Copper contacts in an outdoor meter base grip the meter's blades between two leaves, and this spring backs the leaves up from behind with about 30 N a side while a blade is in, at up to 125 °C. All heights are from the underside of the contact's foot: its walls stand 11 mm apart inside and are 19 mm long, a nut fills the space below 6.9 mm and its bolt ends at 7.3 mm, and the leaves hang down between the walls to 12.5 mm, each with a 1.5 mm slit up its middle; their outer faces are 3.8 mm apart at rest and 4.8 mm with a blade, and should be pressed about 16 mm up. At least one end of the contact is open, and the spring must not creep out there; 250,000 a year are wanted.

One strip, wrapped into an open loop, fits between nut and leaves. It starts 8 mm up, clear of the nut and the bolt's end, and is about 9.9 mm wide between walls 11 mm apart. Its two ends lean in at 45 degrees and press the leaves near 16 mm.

Spring-hard 301 stainless keeps its force at 125 °C and needs no plating outdoors. The strip is 0.4 mm thick and 15 mm long, blanked and wrapped on a multi-slide.

Free, the tips are 3.4 mm apart. A blade spreads each by 0.7 mm, which I estimate at 30 N a side, to be tested. At the loop's base the lever is 7.9 mm, so the stress is about 30 x 7.9 / (15 x 0.4² / 6) = 590 MPa, which spring-hard 301 stands. 

A barb 1.2 mm wide on each tip lies in the leaf's slit and stops the spring sliding out. It ends short of the blade.

CAD program (build123d, mm):

```python
"""Jaw spring."""

from math import sqrt
from build123d import *

JAW_T = 1.2
JAW_GAP = 1.4
SPRING_T, SPRING_R, SPRING_L, SPRING_Z, SPRING_REACH = 0.4, 3.3, 15, 8.2, 9.7
SPRING_PINCH = 0.2  # each tip is bent this far into the leaf that it presses
BARB_W, BARB_L = 1.2, 0.8  # it lies in the leaf's slit
SPRING_TIP = JAW_GAP / 2 + JAW_T - SPRING_PINCH + SPRING_T / 2 / sqrt(2)
SPRING_LINE, BARB_LINE = ([(SPRING_REACH, SPRING_Z), (x, SPRING_Z + SPRING_REACH - x)] for x in (SPRING_TIP, SPRING_TIP - BARB_L / sqrt(2)))


def both_sides(half):
    """A line and its mirror image, as one."""
    return [(-x, z) for x, z in reversed(half)] + half


def strip(line, t, r):
    """Section of a strip that is bent along a centre line, with inside radius r."""
    with BuildSketch() as section:
        with BuildLine():
            FilletPolyline(line, radius=r + t / 2)
        trace(line_width=t)
    return section.sketch


def folded(line, t, r, length, plane=Plane.XZ):
    """A bent strip, centred on the plane of its section."""
    with BuildPart() as sheet:
        with BuildSketch(plane):
            add(strip(line, t, r))
        extrude(amount=length / 2, both=True)
    return sheet.part


with BuildPart() as spring:
    add(folded(both_sides(SPRING_LINE), SPRING_T, SPRING_R, SPRING_L))
    add(folded(both_sides(BARB_LINE), SPRING_T, SPRING_R, BARB_W))

result = spring.part
```
